A pair of lugs on top of an operating table's column forms the hinge about which the whole top tilts lengthwise. Datum: where the hinge axis crosses the column's centre.

- Bush in each lug: 28 mm outside, 20 mm long, for a 25 mm pin.
- The hinged cross between the lugs ends 58 mm from the centre. Leave 1.5 mm for the bush's flange and a shim.
- The lugs are welded to a flat plate 63 mm below the axis, 136 mm long and 176 mm wide.
- Above them is the flat underside of the tilting saddle, 46 mm from the axis. It tilts ±30° lengthwise and ±20° sideways about the datum.
- Load on each lug: 15 kN down or 12 kN up.
- The two bores must line up.
- 600 a year.

The saddle decides how large the lug's head can be. At 20° of roll its underside comes closest to the lug's outer face, 79.5 mm from the centre. A head of 18 mm radius reaches 18 cos 20° + 79.5 sin 20° = 44.1 mm toward it, so 1.9 mm stays free. With a 20 mm radius practically nothing would be left.

That leaves a 4 mm ring round the bush. Pulled up with 12 kN, its two sides of 4 × 20 mm carry 75 MPa, which S355 takes easily. Downward load goes straight into the body. The bush sees 15,000/(25 × 20) = 30 MPa.

The lug is laser-cut from 20 mm plate, as thick as the bush is long. It widens to 100 mm at the foot for a long weld. Welding pulls the lugs out of line, so the 28 mm seats are bored together afterwards. The program draws the finished seat; the laser cuts only a 25 mm hole, which leaves 1.5 mm a side to bore. The lug is phosphated with its stage.

The part in FreeCAD (millimetres):

```python
"""Pitch lug, finished. The origin is the middle of its bore, on the hinge axis and 69.5 mm to the side of the brief's datum; y runs along the axis and z points up."""

import math
import FreeCAD as App
import Part
from FreeCAD import Vector

Y = Vector(0, 1, 0)
LIFT = 184
TOP_Z = (50 + LIFT, 461 + LIFT)
CAP_T = 15
AXIS_Z = 723
CROSS_BUSH = 28
LUG_T = 20

reach = AXIS_Z - TOP_Z[1] - CAP_T
foot = 100
radius = 18
thickness = LUG_T
bore = CROSS_BUSH

# The flanks run from the ends of the foot, tangent to the round head
normal = math.atan2(reach, -foot / 2) - math.acos(-radius / math.hypot(foot / 2, reach))
u, v = radius * math.cos(normal), radius * math.sin(normal)

y = -thickness / 2
foot_left = Vector(-foot / 2, y, -reach)
foot_right = Vector(foot / 2, y, -reach)
head_right = Vector(u, y, v)
head_top = Vector(0, y, radius)
head_left = Vector(-u, y, v)

outline = Part.Wire([
    Part.LineSegment(foot_left, foot_right).toShape(),
    Part.LineSegment(foot_right, head_right).toShape(),
    Part.Arc(head_right, head_top, head_left).toShape(),
    Part.LineSegment(head_left, foot_left).toShape(),
])
plate = Part.Face(outline).extrude(Y * thickness)
hole = Part.makeCylinder(bore / 2, thickness + 2, Vector(0, y - 1, 0), Y)

result = plate.cut(hole)
Part.show(result)
```
